Belly skin of a flying wing drone's body, below a flat seam. Sizes in mm from the seam's centre, x right, y forward.

- Seam outline, shared with the upper skin: sides x ±590, y −672 to 536; leading edges swept 29.5°; elliptical nose 248 wide, ending at y 1,027; tail y −782 for x ±240 to ±408, −648 at centre.
- 406 propellers turn at (±320, ±305); keep 10 clear.
- Frames inside carry the loads and reach 29.05 below the seam.
- Through the sides, on a line falling 1.5° rearward: 26.4 tube at y 0; 12 fittings at −305, −450; 10 plug at −380. Key access from ducts at −305.
- M4: (±320 ±9; 557, 0, −600), (±42; 422, 518). M3: (±40; 732, 908).
- Grommets, 20 across: (±190, ±44), (±250, −623), (±14, ±42; 676), (±334, −730).
- Camera lead (0, 512); keys (±320 ±16; −757, −700).
- Rain must drain, both level and on the trolley, where the body stands 27° nose-up. The upper skin's drains let it in at (±84, 100), (±70, −60). Ten a year, no hard moulds.

Frames carry the loads, so this skin only has to hold a doubly curved shape and keep weather out. Vacuum-formed ABS does that over a cheap form, which suits ten a year. The wall is 0.8 mm; with 0.15 mm of glue on the frames, the belly lies 30 mm below the seam.

Each duct has a radius of 215 mm at the seam, 12 mm more than the propeller. From there it opens at 3°, the draft that lets the sheet leave its form, and ends in a 28 mm lip. The leading edge curves over 90 mm as a quarter ellipse, and the edges along sides and tail have a 9 mm radius.

The rim is trimmed 0.08 mm short of the seam to leave room for glue. All holes are drilled in a jig after forming. Holes for M3 and M4 are 3.4 and 4.5 mm, those for the side fittings 13 mm and the tube's 27 mm, so the skin never locates the frames. Six 4 mm holes drain the belly while it is level. On the trolley they miss: water from the upper skin's drains lands 30 mm behind them and runs aft to the frames' cross beams. With these six alone it would stand there, up to 10 mm deep at the middle ones before it spills through their windows, and 6 mm at the rear one, which is open above the plywood blocks that take the M4 screws. So four more 4 mm holes let it out close ahead of the beams, at (±84, 23) and (±84, −592). Their edges keep 4.5 mm from the beams, clear of the glue; what lies lower than that, 2 mm deep at the beams, is left to dry.

CAD program (FreeCAD, mm):

```python
"""Lower shell."""

import math
import FreeCAD as App
import Part
from FreeCAD import Vector

SEAM = 0.08
DRAFT = 3
BODY_WALL = 0.8
BODY_HALF, BODY_DEPTH, BODY_EDGE = 590, 30, 9
BODY_LEAD, BODY_SWEEP, LEAD_RUN = 536, 29.5, 90  # leading edge at the side, its sweep, length of its rounding
BODY_REAR, TAB_REAR, TAB_OUT, TAB_IN, NOTCH = -672, -782, 408, 240, -648
NOSE_Y, NOSE_HALF, NOSE_LENGTH, NOSE_RISE = 795, 124, 232, 54
ROTOR_X, ROTOR_Y = 320, 305
DUCT_R, LIP_R = 215, 28
BELLY_DRAINS, DRAIN_D = [(84, 100), (70, -60), (0, 140), (0, -79), (84, 23), (84, -592)], 4  # on the right side; the last two, close ahead of beams, serve on the trolley
NACELLE_SCREWS, NACELLE_LEADS = [(16, -757), (16, -700)], (14, -730)  # screws from under the deck, and the way of the motor's leads
CHIN_SCREWS = [(40, 732), (40, 908)]
INCIDENCE = 1.5
FRONT_BEAM = 557
REAR_BEAM = -600
SLEEVE_D = 26.4
PIN_Y = -450
PLUG_Y = -380
WALL_HOLE = 13
ACCESS_D = 10
MOUNT_X = 9
GROMMETS, GROMMET_D = [(190, 44), (190, -44), (250, REAR_BEAM - 23)], 20  # on the right side
CHIN_LEADS_Y, CHIN_LEADS = 676, (14, 42)  # grommets from the battery bay into the chin: for power, and for signals
PAYLOAD_Y, PAYLOAD_SCREW, CAMERA_LEAD = 470, (42, 48), 42


def tan(degrees):
    return math.tan(math.radians(degrees))


def both_sides(points):
    """A closed outline from its right half."""
    return points + [(-x, y) for x, y in reversed(points) if x]


def corners(x, y):
    return [(sx * x, sy * y) for sy in (1, -1) for sx in (1, -1)]


def keep_box(shape, x=(-2000, 2000), y=(-2000, 2000), z=(0, 300)):
    """Trims a shape to a box, as a formed sheet is trimmed."""
    return shape.common(Part.makeBox(x[1] - x[0], y[1] - y[0], z[1] - z[0], Vector(x[0], y[0], z[0])))


STATIONS = [FRONT_BEAM, 0, REAR_BEAM]  # of the rail hangers
PAYLOAD_SCREWS = [(x, PAYLOAD_Y + y) for x, y in corners(*PAYLOAD_SCREW)]
CHIN_GROMMETS = both_sides([(x, CHIN_LEADS_Y) for x in CHIN_LEADS])
NACELLE_FEET = [(x + dx, y) for x in (ROTOR_X, -ROTOR_X) for dx, y in both_sides(NACELLE_SCREWS)]
PUSHER_WAYS = both_sides([(ROTOR_X + NACELLE_LEADS[0], NACELLE_LEADS[1])])
BELLY_GROMMETS = both_sides(GROMMETS) + CHIN_GROMMETS + PUSHER_WAYS


def on_chord(y):
    """A point of the wing's chord as the body's y and z."""
    return y * math.cos(math.radians(INCIDENCE)), y * math.sin(math.radians(INCIDENCE))


def drafted_half(front, bottom, top, grow):
    """The right half of the plan, grown at the bottom and drawn up with draft."""
    path = [Vector(x, y, 0) for x, y in [(-TAB_IN, TAB_REAR), (0, NOTCH), (TAB_IN, TAB_REAR), (TAB_OUT, TAB_REAR),
                                         (BODY_HALF, BODY_REAR), (BODY_HALF, front)]]
    normals = [Vector(b.y - a.y, a.x - b.x, 0).normalize() for a, b in zip(path, path[1:])]
    rounds = []  # centre, radius (negative in the notch), normals at the start and the end
    for point, r, n, m in zip(path[1:], (-50, 50, 50, 16), normals, normals[1:]):
        centre = point - (n + m) * (r / (1 + n.dot(m)))
        if point.x == 0:
            n = Vector(0, -1, 0)  # the notch's rounding starts at the middle
        rounds.append((centre, r, n, m))

    faces, rings = [], []
    for z in (bottom, top):
        inset = (z - bottom) * tan(DRAFT) - grow
        ring, middles = [], []
        for centre, r, n, m in rounds:
            base = centre + Vector(0, 0, z)
            ring += [base + n * (r - inset), base + m * (r - inset)]
            middles.append(base + (n + m).normalize() * (r - inset))
        ring += [Vector(BODY_HALF - inset, front, z), Vector(0, front, z)]
        edges = []
        for i, start in enumerate(ring):
            end = ring[(i + 1) % len(ring)]
            if i % 2 == 0 and i // 2 < len(rounds):
                edges.append(Part.Arc(start, middles[i // 2], end).toShape())
            else:
                edges.append(Part.makeLine(start, end))
        faces.append(Part.Face(Part.Wire(edges)))
        rings.append(ring)

    low, high = rings
    for i in range(len(low)):
        j = (i + 1) % len(low)
        if i % 2 == 0 and i // 2 < len(rounds):
            centre, r, n, m = rounds[i // 2]
            faces.append(Part.makeLine(low[i], high[i]).revolve(centre, Vector(0, 0, r), math.degrees(n.getAngle(m))))
        else:
            faces.append(Part.Face(Part.makePolygon([low[i], low[j], high[j], high[i], low[i]])))
    return Part.Solid(Part.Shell(faces))


def body_form(wall=0.0, skirt=0.0):
    """One half of the body as a solid, made smaller by wall and carried on below the seam by skirt."""
    top, grow = BODY_DEPTH - wall, skirt * tan(DRAFT) - wall
    apex = BODY_LEAD + BODY_HALF * tan(BODY_SWEEP)
    half = drafted_half(apex + 50, -skirt, top + 5, grow)

    # The deck and its elliptic leading edge, cut on the right half and mirrored
    ahead = Vector(tan(BODY_SWEEP), 1, 0).normalize()
    along = ahead.cross(Vector(0, 0, 1))
    origin = Vector(0, apex, 0) - along * 1500

    def at(x, z):
        return origin + ahead * x + Vector(0, 0, z)

    ellipse = Part.Ellipse(at(-wall, 0), at(-LEAD_RUN, top), at(-LEAD_RUN, 0))
    nose = Part.ArcOfEllipse(ellipse, 0, math.pi / 2).toShape()
    lines = Part.makePolygon([at(-LEAD_RUN, top), at(-2000, top), at(-2000, -20), at(-wall, -20), at(-wall, 0)])
    half = half.common(Part.Face(Part.Wire([nose] + lines.Edges)).extrude(along * 3000))

    rim = []
    for edge in half.Edges:
        c = edge.CenterOfMass
        on_deck = c.z > top - 0.01 and c.x > 1 and c.y < 0
        on_lead = c.x > BODY_HALF - 5 and c.y > 0 and c.z > 1
        if on_deck or on_lead:
            rim.append(edge)
    half = half.makeFillet(BODY_EDGE - wall, rim)
    form = half.fuse(half.mirror(Vector(0, 0, 0), Vector(1, 0, 0))).removeSplitter()

    # Nose pod
    sections = []
    for z in (-skirt, top * 0.3, top * 0.6, top * 0.85, top):
        share = math.sqrt(1 - (z / (NOSE_RISE - wall)) ** 2)
        centre = Vector(0, NOSE_Y, z)
        ellipse = Part.Ellipse(centre + Vector(0, -(NOSE_LENGTH - wall) * share, 0),
                               centre + Vector((NOSE_HALF - wall) * share, 0, 0), centre)
        sections.append(Part.Wire([ellipse.toShape()]))
    form = form.fuse(Part.makeLoft(sections, True, False, False, 8)).removeSplitter()

    # Ducts with rounded lips
    r, draft = LIP_R - wall, math.radians(DRAFT)
    lip_x = DUCT_R + wall + (top - r) * tan(DRAFT) + r / math.cos(draft)
    lip_z = top - r
    middle = math.radians((270 - DRAFT) / 2)
    lip_start = Vector(lip_x - r * math.cos(draft), 0, lip_z + r * math.sin(draft))
    lip_middle = Vector(lip_x + r * math.cos(middle), 0, lip_z + r * math.sin(middle))
    lip_end = Vector(lip_x, 0, top)
    lip = Part.Arc(lip_start, lip_middle, lip_end).toShape()
    lines = Part.makePolygon([lip_end, Vector(DUCT_R + 2 * LIP_R, 0, top), Vector(DUCT_R + 2 * LIP_R, 0, top + 5),
                              Vector(0, 0, top + 5), Vector(0, 0, -skirt), Vector(DUCT_R - grow, 0, -skirt), lip_start])
    duct = Part.Face(Part.Wire([lip] + lines.Edges)).revolve(Vector(0, 0, 0), Vector(0, 0, 1), 360)
    return form.cut([duct.translated(Vector(x, y, 0)) for x, y in corners(ROTOR_X, ROTOR_Y)])


def shell_holes():
    """What is drilled in the shell, lying with its outside up: start, direction, diameter, depth."""
    holes = []
    through_wall = [(0, SLEEVE_D + 0.6), (-ROTOR_Y, WALL_HOLE), (PLUG_Y, WALL_HOLE), (PIN_Y, WALL_HOLE)]
    for way in (1, -1):
        for along, d in through_wall:
            y, z = on_chord(along)
            holes.append(((way * (BODY_HALF + 1), y, -z), (-way, 0, 0), d, 8))
        y, z = on_chord(-ROTOR_Y)
        holes.append(((way * (ROTOR_X + DUCT_R - 1), y, -z), (way, 0, 0), ACCESS_D, 10))
    flat = [(x + dx, y, 4.5) for x in (ROTOR_X, -ROTOR_X) for y in STATIONS for dx in (MOUNT_X, -MOUNT_X)]
    flat += [(x, y, GROMMET_D) for x, y in BELLY_GROMMETS] + [(x, y, 4.5) for x, y in PAYLOAD_SCREWS] + [(0, PAYLOAD_Y + CAMERA_LEAD, 8)]
    flat += [(x, y, 3.4) for x, y in both_sides(CHIN_SCREWS)] + [(x, y, DRAIN_D) for x, y in both_sides(BELLY_DRAINS)]
    flat += [(x, y, 8) for x, y in NACELLE_FEET]  # for the key that drives the nacelles' screws; they drain the tail too
    return holes + [((x, y, BODY_DEPTH + 1), (0, 0, -1), d, 6) for x, y, d in flat]


part = body_form(0, 0).cut(body_form(BODY_WALL, 8))
part = keep_box(part, z=(SEAM, 100))
part = part.cut([Part.makeCylinder(d / 2, depth, Vector(*at), Vector(*way)) for at, way, d, depth in shell_holes()])

result = part.removeSplitter()
Part.show(result)
```
